Eight driven shafts carry glass sheets on plastic wheels. The datum is the shaft's middle.

Two bearing units with 25 mm bores stand 765 mm either side. The wheels are 18 mm wide and grip a 25 mm shaft. They are pushed on from the ends, and the outermost are centred at 968 mm on both sides. A sprocket with a 25 mm bore and a 44 mm hub sits outside one bearing; the middle of its hub's drive feature is at 790.5 mm.

The rated 500 kg of glass puts about 660 N on one shaft, spread over its length. The drive can deliver 65 N m, and in a jam one shaft may get all of it. Speed is 159 rpm.

Indoors, dusty. Wheels must survive being fitted. 480 a year.

Every neighbour fits a 25 mm shaft, so a bright-drawn C45 bar can be used as it comes: sawn to 1,960 mm, with no turning along its length.

The length lets the outer wheels, which end at 977 mm, sit on full diameter. A 2 mm lead-in at each end opens the wheels' tight bores without cutting them.

The sprocket is driven by a 6 mm cross pin, reamed through hub and shaft together. At 65 N m each side of the pin carries 65 / 0.025 = 2.6 kN, or 92 MPa in shear. One round hole also replaces a milled keyway.

The weak point is stiffness. Spread over the whole bar, 660 N and the bar's own weight bend it by about 6 mm between the bearings, at 65 MPa. I accept that because heavy glass is thick and bridges toward the bearings.

The model, in FreeCAD:

```python
"""Conveyor shaft."""

import FreeCAD as App
import Part
from FreeCAD import Vector

X = Vector(1, 0, 0)
Z = Vector(0, 0, 1)
SHAFT_D = 25
SHAFT_L = 1960
SHAFT_LEAD_IN = 2
CHAIN_TOOTH = 7
CHAIN_X = 805
HUB_HOLE = -11
HUB_PIN_D = 6
SHAFT_PIN = CHAIN_X - CHAIN_TOOTH / 2 + HUB_HOLE


def long_shaft(d, length):
    """A bright bar about its middle, with a lead-in at each end."""
    bar = Part.makeCylinder(d / 2, length, Vector(0, 0, -length / 2), Z)
    rims = [e for e in bar.Edges if isinstance(e.Curve, Part.Circle)]
    return bar.makeChamfer(SHAFT_LEAD_IN, rims)


shaft = long_shaft(SHAFT_D, SHAFT_L)
pin_hole = Part.makeCylinder(HUB_PIN_D / 2, 2 * SHAFT_D, Vector(SHAFT_D, 0, SHAFT_PIN), -X)

result = shaft.cut(pin_hole)
Part.show(result)
```
